The forearm of a large robot turns about its own length and carries the wrist; this is its hollow, rotating member, 1,200 a year. Positions are from the elbow axis, forward positive. It runs in taper roller bearings of 130 mm bore at −140 to −108 mm and 160 mm bore at 165 to 203 mm, with a 190 mm lip seal at 207 to 222 mm, and enters the housing from the front. A gear wheel bolts to its rear face at −150 mm with twelve M10 on a 102 mm circle. The wheel centres on the end of the rear journal, holds the rear bearing's inner ring through a shim, and seals on the rear face with an O-ring. The wrist bolts on at 645 mm: 180 mm register, twelve M10 on a 212 mm circle, one 8 mm dowel. Bending reaches 10 kN m at the front bearing, torque 3 kN m. Cables run through the middle and are tied at 530 mm, where a hand must reach them. Oil stays behind the seal; outside it is wet.

A long hollow body with a flange, a window and an inner post is a casting. I sand cast it in ductile iron over a core, then turn it and grind the journals.

It enters from the front, so inside the housing the diameters only grow that way: 130, 148, 160 and 190 mm. The weakest section is the 148 mm neck just behind the front bearing, with a 120 mm bore: 10 kN m gives about 55 MPa there. Ahead of the seal the bore opens to 158 mm and the wall is 13 mm.

A window from about 387 to 554 mm lets a hand in. A thick flat pad frames it and takes the posts of a cover. A post cast inside brings the cable tie close to the axis, so the cables twist there and barely swing. The front flange is 20 mm thick, with clearance holes, so the wrist screws go in from behind.

CAD program (FreeCAD, mm):

```python
"""Arm tube."""

import math
import FreeCAD as App
import Part
from FreeCAD import Vector

X, Y, Z = Vector(1, 0, 0), Vector(0, 1, 0), Vector(0, 0, 1)
PITCH = {3: 0.5, 4: 0.7, 5: 0.8, 6: 1, 8: 1.25, 10: 1.5, 12: 1.75, 16: 2, 20: 2.5}
CLEAR = {3: 3.4, 4: 4.5, 5: 5.5, 6: 6.6, 8: 9, 10: 11, 12: 13.5, 16: 17.5}


def around(count, first=0):
    return [first + 360 * k / count for k in range(count)]


def ring(level, pcd, angles):
    return [Vector(level, pcd / 2 * math.cos(math.radians(a)), pcd / 2 * math.sin(math.radians(a))) for a in angles]


STOCK = 4
EDGE_BREAK = 0.4  # on the machined edges that a hand meets
PRESS = 0.04
PILOT_PLAY = 0.04
DOWEL_WAY = 8.1
MARK_D, MARK_DEEP = 4, 1.5  # this dimple stands beside one on the housing when the tube is at zero
NOSE = 222
FRONT_BEARING_BORE, FRONT_BEARING_WIDTH = 160, 38
REAR_BEARING_BORE = 130
FRONT_BEARING_X = 165
TUBE_REAR, TUBE_FRONT, TUBE_R, TUBE_FLANGE_R, TUBE_FLANGE, TUBE_PILOT, TUBE_PCD, WHEEL_PCD = -150, 645, 92, 118, 20, 180, 212, 102
TUBE_SEAL_D = 190
TUBE_PAD = 100
TUBE_POSTS = [(352, 0), (570, 0)]


def corners(outline):
    """Each corner (u, v, radius) of an outline as the start, middle and end of its arc."""
    out = []
    for before, (u, v, *r), after in zip(outline[-1:] + outline[:-1], outline, outline[1:] + outline[:1]):
        here = Vector(u, v, 0)
        if not r or not r[0]:
            out.append([here])
            continue
        a = (Vector(before[0], before[1], 0) - here).normalize()
        b = (Vector(after[0], after[1], 0) - here).normalize()
        half = a.getAngle(b) / 2
        reach = r[0] / math.tan(half)
        out.append([here + a * reach, here + (a + b).normalize() * (r[0] / math.sin(half) - r[0]), here + b * reach])
    return out


def rim(outline, lay):
    """A closed outline of lines and tangent arcs."""
    edges, arcs = [], [[lay(p.x, p.y) for p in c] for c in corners(outline)]
    for arc, following in zip(arcs, arcs[1:] + arcs[:1]):
        if len(arc) == 3:
            edges.append(Part.Arc(*arc).toShape())
        if (following[0] - arc[-1]).Length > 1e-6:
            edges.append(Part.LineSegment(arc[-1], following[0]).toShape())
    return Part.Wire(edges)


def inset(plan, by):
    """The rectangle (u0, u1, v0, v1, r) moved inward, with its radii following."""
    u0, u1, v0, v1, r = plan
    return u0 + by, u1 - by, v0 + by, v1 - by, r - by


def slab(plan, start, end, draft):
    """A rounded rectangle (x0, x1, z0, z1, r) extruded along Y from start to end, with draft."""
    wires = []
    for level, by in ((start, 0), (end, abs(end - start) * math.tan(math.radians(draft)))):
        u0, u1, v0, v1, r = inset(plan, by)
        outline = [(u0, v0, r), (u1, v0, r), (u1, v1, r), (u0, v1, r)]
        wires.append(rim(outline, lambda u, v: Vector(u, level, v)))
    return Part.makeLoft(wires, True, True)


def turned(profile):
    """A half section (radius, level, corner radius) revolved about the X axis."""
    return Part.Face(rim(profile, lambda r, h: Vector(h, r, 0))).revolve(Vector(0, 0, 0), X, 360)


def holes(spots, out, d, deep, thread=0, tip=0.36):
    """The room that holes take out. spots: the mouths; thread: tapped length; tip: of the drill, in radii"""
    r = d / 2
    if thread:
        core = round(d - PITCH[d], 1) / 2  # tap drill
        steps = [(r, -thread), (core, -thread), (core, -deep), (0, -deep - tip * core)]
    else:
        steps = [(r, -deep), (0, -deep - tip * r)]
    tool = turned([(0, 2), (r, 2), *steps])
    tools = []
    for at in spots:
        placed = tool.copy()
        placed.Placement = App.Placement(at, App.Rotation(X, out))
        tools.append(placed)
    return tools


TUBE_PLAN = (322, 602, -42, 42, 26)
TUBE_TIE = Vector(530, -17, 0)  # top of the inner post, 17 short of the axis, so that the tied cables lie on the axis
TUBE_SHOULDER = FRONT_BEARING_X + FRONT_BEARING_WIDTH
REAR_JOURNAL, FRONT_JOURNAL = (REAR_BEARING_BORE + PRESS) / 2, (FRONT_BEARING_BORE + PRESS) / 2
TUBE_TAIL = [(REAR_JOURNAL - 1, TUBE_REAR), (REAR_JOURNAL, TUBE_REAR + 1), (REAR_JOURNAL, -106), (74, -106), (74, 150), (FRONT_JOURNAL - 1, 161), (FRONT_JOURNAL, 162), (FRONT_JOURNAL, TUBE_SHOULDER),
             (TUBE_SEAL_D / 2 - 3, TUBE_SHOULDER), (TUBE_SEAL_D / 2, TUBE_SHOULDER + 3), (TUBE_SEAL_D / 2, 230), (103, 230), (110, 237)]
TUBE_HEAD = [(TUBE_PILOT / 2 - 1, TUBE_FRONT + 5), ((TUBE_PILOT - PILOT_PLAY) / 2, TUBE_FRONT + 4), ((TUBE_PILOT - PILOT_PLAY) / 2, TUBE_FRONT), (TUBE_FLANGE_R - 1, TUBE_FRONT), (TUBE_FLANGE_R, TUBE_FRONT - 1),
             (TUBE_FLANGE_R, TUBE_FRONT - TUBE_FLANGE - 6), (128, TUBE_FRONT - TUBE_FLANGE - 6)]
TUBE_COLLAR, WRIST_ANGLES = 96, [s * a for a in range(35, 146, 22) for s in (1, -1)]


def tube_outside():
    body = turned([(0, TUBE_REAR - STOCK - 2), (69, TUBE_REAR - STOCK + 2), (69, -112), (77, -110), (77, 140), (84, 155), (84, 197), (99, 199), (99, 224), (104, 226), (103, 240), (TUBE_R, 320, 200), (TUBE_R, 590, 60), (TUBE_COLLAR, 620),
                   (TUBE_FLANGE_R + STOCK, 622), (TUBE_FLANGE_R + STOCK, TUBE_FRONT + 2), (94, TUBE_FRONT + STOCK), (94, TUBE_FRONT + 7), (0, TUBE_FRONT + 14)])
    pad = slab(inset(TUBE_PLAN, -5), 60, TUBE_PAD, draft=3)
    foot = slab((330, 550, -42, 42, 14), -60, -98, draft=3)
    foot = foot.makeFillet(4, [e for e in foot.Edges if abs(e.CenterOfMass.y + 98) < 1e-3])
    body = body.fuse(pad).fuse(foot).removeSplitter()
    recesses = [slab(plan, -98, -95, draft=20) for plan in ((344, 458, -27, 27, 10), (480, 532, -26, 26, 26))]
    return body.cut(recesses)


def tube_room():
    room = turned([(0, TUBE_REAR - 60), (36, TUBE_REAR - 60), (36, -112, 20), (60, -70, 20), (60, 215, 30), (79, 270, 30), (79, TUBE_FRONT + 70), (0, TUBE_FRONT + 70)])
    room = room.fuse(slab((385, 556, -28, 28, 20), 50, TUBE_PAD + 30, draft=2)).removeSplitter()
    return room.cut(Part.makeCone(22, 16, 69, TUBE_TIE - Y * 69, Y))


TUBE_CUTS = [
    *holes(ring(TUBE_REAR, WHEEL_PCD, around(12, 15)), -X, 10, 26, 21),  # wheel screws
    *holes(ring(TUBE_FRONT, TUBE_PCD, WRIST_ANGLES), X, CLEAR[10], TUBE_FLANGE + 1),  # wrist screws
    *holes(ring(TUBE_FRONT, TUBE_PCD, [90]), X, DOWEL_WAY, 14),  # wrist dowel, reamed
    *holes([Vector(x, TUBE_PAD, z) for x, z in TUBE_POSTS], Y, 6, 15, 12),  # cover posts
    *holes([TUBE_TIE], Y, 5, 13, 10),  # tie mount screw
    *holes([Vector(NOSE + 14, 0, 103)], Z, MARK_D, MARK_DEEP, tip=0.6),  # zero mark
]

back = TUBE_FRONT - TUBE_FLANGE
part = tube_outside().cut(tube_room())
part = part.cut(turned([(0, TUBE_REAR), *TUBE_TAIL, (110, TUBE_REAR - 10), (0, TUBE_REAR - 10)]))
part = part.cut(turned([(0, TUBE_HEAD[0][1]), *TUBE_HEAD, (128, TUBE_FRONT + 15), (0, TUBE_FRONT + 15)]))
part = part.cut(turned([(TUBE_COLLAR, back - 6), (130, back - 6), (130, back + EDGE_BREAK), (TUBE_FLANGE_R, back + EDGE_BREAK), (TUBE_FLANGE_R - EDGE_BREAK, back), (TUBE_COLLAR, back)]))
part = part.cut(TUBE_CUTS)

result = part
Part.show(result)
```
